- Closes the tail of a horizontal ball-screw beam and supports the screw's free end.
- Datum: the profile's end face, centre line and back. The profile is 90 × 45.
- Profile holes: M5 at ±36.5, 6 and ±38, 36; 4 mm dowels at ±28, 4.5. T-slots with 3.2 mouths run along both its sides, 6 from the back.
- Screw axis at 0, 22, with a 6000 bearing (26 × 8) from 1 to 9 outside the face. The screw must be free to grow.
- At the end of travel the nut's flange is 15 from the face, so the nut dictates where the bearing must lie.
- Stop posts with 6 mm M4 studs at ±26.5, 32; the carriage can push them with 2,077 N.
- A front cover rests 42 from the back, with M3 screws at ±12, 5 inside the profile.
- Outside: a 44 square cover plate, M3 on a 34.6 circle. Underneath: a cable shelf on two M5, 13 outside the face, 15 and 27 from the back.
- 200 a year; indoors.

With the nut so close, a bearing slightly out of line would bend the screw sharply. The block therefore has to follow the screw. Its dowel holes are 4.5 mm on 4 mm pins and its screw holes 5.5 mm on M5, so it can shift 0.25 mm each way. It is tightened with the carriage at this end.

The 26 mm bearing bore goes right through the 26 mm thick block, and the outer ring can slide in it as the screw warms. Boring it together with the inner face keeps it square to the profile.

Four M5 screws hold the block. The stops push 32 mm from the back, so the pair at 36 takes 26/30 of the force: 900 N a screw, or 63 MPa. The heads are sunk 11 mm.

A tongue 40 mm wide and 9 mm long reaches under the front cover and takes its screws. I mill the block from 6061, which also gives the shelf's M5 threads 11.5 mm of depth.

CAD program (FreeCAD, mm):

```python
"""Tail block. The beam's nut runs close up to its bearing, so it has play on its dowels and is set to the ball screw.
The profile's end face is y = 0 and its back z = 0; +x points down."""

import math
import FreeCAD as App
import Part
from FreeCAD import Vector

PITCH = {3: 0.5, 4: 0.7, 5: 0.8, 6: 1.0}
CLEARANCE = {3: 3.4, 4: 4.5, 5: 5.5, 6: 6.6}
COUNTERBORE = {3: 6.0, 4: 7.5, 5: 9.5, 6: 11.0}
RUN_OUT = 2.5  # pitches drilled below a blind thread
LEAD_IN, SMALL_LEAD_IN = 0.5, 0.3
B6000 = (10, 26, 8)
STUD_L = 6
MODULE_W, MODULE_D, MODULE_SIDE, MODULE_MOUTH = 90, 45, 42, 31
MODULE_SLOT_Z = 6
NOTCH_W, NOTCH_L = 3, 8  # where the T-slots run out in the end blocks
RAIL_X = 28
MODULE_PORTS = [(-36.5, 6), (36.5, 6), (-38, 36), (38, 36)]
MODULE_DOWELS = [(-RAIL_X, 4.5), (RAIL_X, 4.5)]
MODULE_BUFFERS = [(-26.5, 32), (26.5, 32)]
COVER_T = 3
TONGUE_W, TONGUE_L, TONGUE_T, COVER_SCREW_X = 40, 9, 5.5, 12  # the cover's fixing
TAIL_BLOCK_L = 26
END_GRIP = 15
SCREW_Z = 22
RETAINER_R = 17.3
RETAINER_SCREWS = [(RETAINER_R * math.cos(a), RETAINER_R * math.sin(a)) for a in (math.radians(45 + 90 * k) for k in range(4))]
SHELF_SCREW_Z = (15, 27)
UP = Vector(0, 0, 1)
RIGHT = Vector(1, 0, 0)
REAR = Vector(0, 1, 0)
FRONT = Vector(0, -1, 0)


def on_top(z, points, way=UP):
    return [(Vector(x, y, z), way) for x, y in points]


def on_end(y, points, way):
    return [(Vector(x, y, z), way) for x, z in points]


def on_side(x, points, way):
    return [(Vector(x, y, z), way) for y, z in points]


def mirrored(half):
    """A whole outline from its right half."""
    return half + [(-x, z) for x, z in reversed(half)]


def drill(places, d, depth):
    return [Part.makeCylinder(d / 2, depth, point, way * -1) for point, way in places]


def tap(places, size, depth, through=False):
    holes = drill(places, size, depth)
    if not through:
        holes += drill(places, size - PITCH[size], depth + RUN_OUT * PITCH[size])
    return holes


def counterbore(places, size, head_depth, depth):
    return drill(places, CLEARANCE[size], depth) + drill(places, COUNTERBORE[size], head_depth)


def lead_in(places, d, size=LEAD_IN):
    return [Part.makeCone(d / 2 + size, d / 2, size, point, way * -1) for point, way in places]


def seat(places, d, depth, chamfered=LEAD_IN):
    """A reamed or bored H7 hole with its lead-in."""
    return drill(places, d, depth) + lead_in(places, d, chamfered)


def notch(side):
    """The end of a T-slot, open to that side."""
    r = NOTCH_W / 2
    edge, centre, end = [side * (MODULE_W / 2 - inward) for inward in (0, r, NOTCH_W)]
    low, high = MODULE_SLOT_Z - r, MODULE_SLOT_Z + r
    a, b = Vector(edge, 0, low), Vector(centre, 0, low)
    c, d = Vector(centre, 0, high), Vector(edge, 0, high)
    wire = Part.Wire([
        Part.makeLine(a, b),
        Part.Arc(b, Vector(end, 0, MODULE_SLOT_Z), c).toShape(),
        Part.makeLine(c, d),
        Part.makeLine(d, a),
    ])
    return Part.Face(wire).extrude(Vector(0, NOTCH_L, 0))


def end_block(length):
    """What all end blocks have; the face that meets the profile is at y = 0, the outer one at +y."""
    under = MODULE_D - COVER_T
    outline = [Vector(x, 0, z) for x, z in mirrored([(MODULE_W / 2, 0), (MODULE_W / 2, MODULE_SIDE), (MODULE_MOUTH, MODULE_D)])]
    block = Part.Face(Part.makePolygon(outline + outline[:1])).extrude(Vector(0, length, 0))
    corners = [
        e for e in block.Edges
        if abs(abs(e.CenterOfMass.x) - MODULE_W / 2) < 1e-4 and abs(e.CenterOfMass.y - length / 2) < 1e-4
    ]
    block = block.makeFillet(1, corners)
    # tongue under the cover
    tongue = Part.makeBox(TONGUE_W, TONGUE_L, TONGUE_T, Vector(-TONGUE_W / 2, -TONGUE_L, under - TONGUE_T))
    block = block.fuse(tongue).removeSplitter()

    cuts = [notch(-1), notch(1)]
    cover_screws = [(x, -TONGUE_L / 2 - 0.5) for x in (-COVER_SCREW_X, COVER_SCREW_X)]
    cuts += tap(on_top(under, cover_screws), 3, TONGUE_T, through=True)
    cuts += counterbore(on_end(length, MODULE_PORTS, REAR), 5, length - END_GRIP, length)
    # the dowels only guide it on
    cuts += seat(on_end(0, MODULE_DOWELS, FRONT), CLEARANCE[4], 6.5, SMALL_LEAD_IN)
    cuts += tap(on_end(0, MODULE_BUFFERS, FRONT), 4, STUD_L + 1.5)
    return block.cut(cuts)


def about_screw(points):
    return [(x, SCREW_Z + z) for x, z in points]


block = end_block(TAIL_BLOCK_L)
cuts = seat(on_end(0, [(0, SCREW_Z)], FRONT), B6000[1], TAIL_BLOCK_L)
cuts += tap(on_end(TAIL_BLOCK_L, about_screw(RETAINER_SCREWS), REAR), 3, 7)
cuts += tap(on_side(MODULE_W / 2, [(TAIL_BLOCK_L / 2, z) for z in SHELF_SCREW_Z], RIGHT), 5, 11.5)  # for the cable shelf

result = block.cut(cuts).removeSplitter()
Part.show(result)
```
